- Base for the power electronics in one side pod of a field robot, fitted outside the machine and dropped in complete. Datum: midway between the wheels, x outward.
- It stands on four M6 rubber mounts, 20 mm high, at x -210 and 194, y ±290.
- Room between the frame tubes: x -248 to 233; between the steering motors' guards: y ±480.
- It carries 17 units, about 11 kg in all, each on two M4 × 8 screws through 3 mm feet, and a 130 × 90 mm circuit board on six M3 posts.
- The battery's thick leads come up from below at (15, 20), through an 80 mm grommet.
- Vibration, damp air. Units are changed from above only.
- Left and right pods: 40 a year.

Units must come off from above, so no nuts underneath: every screw needs its thread in the tray. That decides the sheet. 4 mm S235 gives an M4 a full diameter of thread, and the screw's tip stands out only 1 mm into the 20 mm gap below. A thinner sheet would need 34 rivet nuts.

It is a flat laser-cut plate, 440 × 860 mm, centred between the frame tubes with about 20 mm free on each side, so it can move on its rubber mounts without touching. At about 12 kg it is as heavy as what it carries, which I accept for a piece without folds.

The 80 mm hole for the leads sits near the middle, with the units arranged round it. The board's six posts are pressed into 4.2 mm holes. Zinc plating leaves the threads usable, which powder would fill. Turned half round, the same tray fits the other pod.

The model, in build123d:

```python
"""Tray."""

from build123d import *

CLEAR = {3: 3.4, 4: 4.5, 5: 5.5, 6: 6.6, 8: 9, 10: 11, 12: 13.5}  # ISO 273 medium


def grid(xs, ys):
    return [(x, y) for x in xs for y in ys]


def both(size):
    return (-size, size)


TRAY = (440, 860)
TRAY_T = 4
TRAY_HOLE = (15, 20)
TRAY_HOLE_D = 80
TRAY_X = -8
TRAY_MOUNTS = grid((-210, 194), both(290))
CASES = {"wheel drive": (160, 110, 60), "servo drive": (120, 80, 40), "distributor": (150, 60, 45), "contactor": (56, 56, 75),
         "fuse": (100, 40, 35), "isolator": (70, 70, 60), "converter": (150, 80, 45), "computer": (150, 140, 65), "safety": (200, 70, 45),
         "precharge": (80, 40, 45), "plug": (100, 50, 35)}
SEATS = {"wheel +": ("wheel drive", 100, 365), "wheel -": ("wheel drive", 100, -365), "steer +": ("servo drive", -110, 375),
         "steer -": ("servo drive", -110, -375), "distributor": ("distributor", 95, -240), "first": ("contactor", 160, -140),
         "second": ("contactor", 50, -140), "fuse": ("fuse", 135, 60), "isolator": ("isolator", 150, -35),
         "converter": ("converter", 100, 190), "computer": ("computer", -125, -40), "small": ("servo drive", -125, 130),
         "safety": ("safety", -100, 248), "branch": ("fuse", 135, 115), "precharge": ("precharge", 32, -68),
         "charge": ("contactor", 10, 110), "plug": ("plug", 90, 270)}
EAR = 14
BOARD_AT = (-120, -205)
STANDOFF_D = 4.2
BOARD_HOLES = grid((-60, 0, 60), both(40))


def punch(d, points):
    """Round holes in the open sketch."""
    with Locations(*points):
        Circle(d / 2, mode=Mode.SUBTRACT)


def case_screws(kind, x=0, y=0):
    return [(x + side * (CASES[kind][0] + EAR) / 2, y) for side in both(1)]


with BuildPart() as tray:
    with BuildSketch():
        with Locations((TRAY_X, 0)):
            RectangleRounded(*TRAY, 15)
        punch(CLEAR[6], TRAY_MOUNTS)
        punch(TRAY_HOLE_D, [TRAY_HOLE])
        punch(4, [p for seat in SEATS.values() for p in case_screws(*seat)])
        punch(STANDOFF_D, [(BOARD_AT[0] + x, BOARD_AT[1] + y) for x, y in BOARD_HOLES])
    extrude(amount=TRAY_T)

result = tray.part
```
